Twelve tie rods clamp a water electrolyser stack. This plate closes its top and takes its pipes. Positions are from the stack's axis, x right, y back, in mm.

- G1/4 ports on top: water (±31.5, 0), hydrogen (0, -31.5). The fittings' R 1/4 taper studs enter 10 and seal in the thread.
- Manifolds in the live plate below: same directions, 34.5 out. A 0.5 film between has 12 mm holes for O-rings, 6 bore × 3 cord.
- M6 rods: 35.5 out, 14 either side of each centre line; also (±33.5, ±33.5). Heads, 10 across flats and 4 high, mustn't turn.
- Insulating sleeves, 7 outside, enter 5.3 from below and need 0.7 more.
- Rods pull 31 kN together; the middle 56 mm square pushes up with 18.2 kN at proof.
- The film, 86 square, must stand proud.
- M5 earth thread behind, clear of a live lug at x = -14.
- Deionised water, hydrogen, 75 °C; little iron may be shed.
- 200 a year.

The ports set the thickness. Drilling and tapping G1/4 takes 17.1 mm with a flat-ended drill (a common drill's point would run 3.4 mm deeper, into the seat), the O-ring's seat below takes 1.8, and 1.1 mm of metal between them makes 20. A 5 mm passage joins each port to its manifold, 3 mm further out.

With the film, the seat is 2.3 mm deep. That squeezes the 3 mm ring by 23%.

As a beam on two rows of rods, cut through both water ports and their seats, the plate sees 9,100 × 21.5 / (52 × 20² / 6) = 56 MPa, well below the steel's yield.

Slots 10.2 mm wide keep the rods' heads from turning. They are 6 mm deep, so the heads lie below the face, and 2.4 mm of metal is left beside the port threads. Sockets 7.4 mm wide and 6 deep take the sleeves. The earth thread enters the back at x = 24, between two rods.

I choose 316L, passivated, for the pure water. It is milled from flat bar, and the sealing face is cut after most of the metal has gone, so that it stays flat.

The model, in CadQuery:

```python
"""Top end plate."""

from math import cos, radians, sin, sqrt
import cadquery as cq

SIDE = 85
CORNER_R = 4  # the plate's upright edges
TOP_PLATE_T = 20
EDGE_BREAK = 0.2
ROD_OUT, ROD_ASIDE = 35.5, 14  # two along each side
ROD_CORNER = 33.5  # two on each diagonal
ROD_HOLE = 6.6  # ISO 273 medium
SLOT_W, SLOT_DEPTH = 10.2, 6  # keeps a head from turning
SLOT_IN = 32.5  # centre of a side slot's round end
POCKET_IN, POCKET_OUT = 31, 35  # centres of a corner slot's ends, in x and y
SLEEVE_HOLE, SLEEVE_SOCKET = 7.4, 6  # a sleeve socket's width and depth
SOCKET_LEAD = 1.5  # leads a sleeve in, and leaves 2 of creepage over the insulator
WATER_IN, WATER_OUT, HYDROGEN = 0, 180, 270
WATER = (WATER_IN, WATER_OUT)
STREAMS = (*WATER, HYDROGEN)
WAY_OUT = 34.5
SCREW_D = 5
SCREW_PITCH = 0.8
SCREW_TAPPED, SCREW_DRILLED = 12, 14  # to the tap's tip, which leaves 10 of full thread
EARTH_ASIDE = 24  # away from the live lug
PORT_OUT = 31.5
PORT_D = 13.16
PORT_CORE = 11.5
PORT_PILOT, PORT_REAMED = 11.3, 16.5  # the drill before the reamer, and how deep that goes
PORT_TAPPED, PORT_DEPTH = 15, 17.1  # to the tip of a tap with a lead of two pitches, which leaves 12.3 of full thread
PASSAGE_D = 5  # from a port's floor to its manifold
PORT_RING_ID, PORT_RING_CORD = 6, 3  # lines the passage: wetted steel ends 2.3 from the live plate
RING_SEAT_D, RING_SEAT_DEPTH = PORT_RING_ID + 2 * PORT_RING_CORD, 1.8  # with the insulator 2.3 deep: squeezed 23%
RING_SEAT_LEAD = 0.8  # leaves 1.3 of creepage on the ring's dry, enclosed side
QUARTERS = (0, 90, 180, 270)


def around(angles, out, aside=0):
    """Points at these angles about the stack's axis."""
    return [
        (out * cos(a) - aside * sin(a), out * sin(a) + aside * cos(a))
        for a in map(radians, angles)
    ]


RODS = [*around(QUARTERS, ROD_OUT, -ROD_ASIDE), *around(QUARTERS, ROD_OUT, ROD_ASIDE), *around(QUARTERS, ROD_CORNER, ROD_CORNER)]
WAYS = around(STREAMS, WAY_OUT)
EARTH_POINT = (EARTH_ASIDE, SIDE / 2, TOP_PLATE_T / 2)


def turned(points):
    """A solid turned about the z axis from (radius, z) points."""
    return cq.Workplane("XZ").polyline(points).close().revolve(360, (0, 0, 0), (0, 1, 0))


def tapped_hole(d, core, tapped, drilled):
    """The room of a blind thread with a broken mouth, from z = 0 down."""
    return turned([
        (0, 0),
        (d / 2 + EDGE_BREAK, 0),
        (d / 2, -EDGE_BREAK),
        (d / 2, -tapped),
        (core / 2, -tapped),
        (core / 2, -drilled),
        (0, -drilled),
    ])


def screw_hole():
    return tapped_hole(SCREW_D, SCREW_D - SCREW_PITCH, SCREW_TAPPED, SCREW_DRILLED)


port, earth_hole = tapped_hole(PORT_D, PORT_CORE, PORT_TAPPED, PORT_REAMED), screw_hole()
top = cq.Workplane("XY", origin=(0, 0, TOP_PLATE_T))
slot_length = 2 * (SIDE / 2 - SLOT_IN) + SLOT_W
pocket_length = (POCKET_OUT - POCKET_IN) * sqrt(2) + SLOT_W

plate = (
    cq.Workplane("XY")
    .rect(SIDE, SIDE)
    .extrude(TOP_PLATE_T)
    .edges("|Z")
    .fillet(CORNER_R)
)

# slots for the rods' heads
plate = (
    plate.copyWorkplane(top)
    .rarray(SIDE, 2 * ROD_ASIDE, 2, 2)
    .slot2D(slot_length, SLOT_W)
    .cutBlind(-SLOT_DEPTH)
    .rarray(2 * ROD_ASIDE, SIDE, 2, 2)
    .slot2D(slot_length, SLOT_W, 90)
    .cutBlind(-SLOT_DEPTH)
    .polarArray((POCKET_IN + POCKET_OUT) / 2 * sqrt(2), 45, 360, 4)
    .slot2D(pocket_length, SLOT_W)
    .cutBlind(-SLOT_DEPTH)
)
plate = plate.faces("<Z or >Z").edges().chamfer(EDGE_BREAK)

# the countersink clears the fillet under a head
plate = (
    plate.copyWorkplane(cq.Workplane("XY", origin=(0, 0, TOP_PLATE_T - SLOT_DEPTH)))
    .pushPoints(RODS)
    .cskHole(ROD_HOLE, ROD_HOLE + 2 * EDGE_BREAK, 90)
)

# sleeve sockets
plate = (
    plate.faces("<Z")
    .workplane(origin=(0, 0, 0))
    .pushPoints(RODS)
    .cskHole(SLEEVE_HOLE, SLEEVE_HOLE + 2 * SOCKET_LEAD, 90, SLEEVE_SOCKET)
)

# ISO 7-1 Rp 1/4 and ISO 228 G1/4
ports = around(STREAMS, PORT_OUT)
plate = plate.copyWorkplane(top).pushPoints(ports).hole(PORT_PILOT, PORT_DEPTH)
for x, y in ports:
    plate = plate.cut(port.translate((x, y, TOP_PLATE_T)))

# O-ring seats, and passages into the ports
ring_seat = turned([
    (0, 0),
    (RING_SEAT_D / 2 + RING_SEAT_LEAD, 0),
    (RING_SEAT_D / 2, RING_SEAT_LEAD),
    (RING_SEAT_D / 2, RING_SEAT_DEPTH),
    (PASSAGE_D / 2, RING_SEAT_DEPTH),
    (PASSAGE_D / 2, TOP_PLATE_T - PORT_TAPPED),
    (0, TOP_PLATE_T - PORT_TAPPED),
])
for x, y in WAYS:
    plate = plate.cut(ring_seat.translate((x, y, 0)))

plate = plate.cut(earth_hole.rotate((0, 0, 0), (1, 0, 0), -90).translate(EARTH_POINT))

result = plate
```
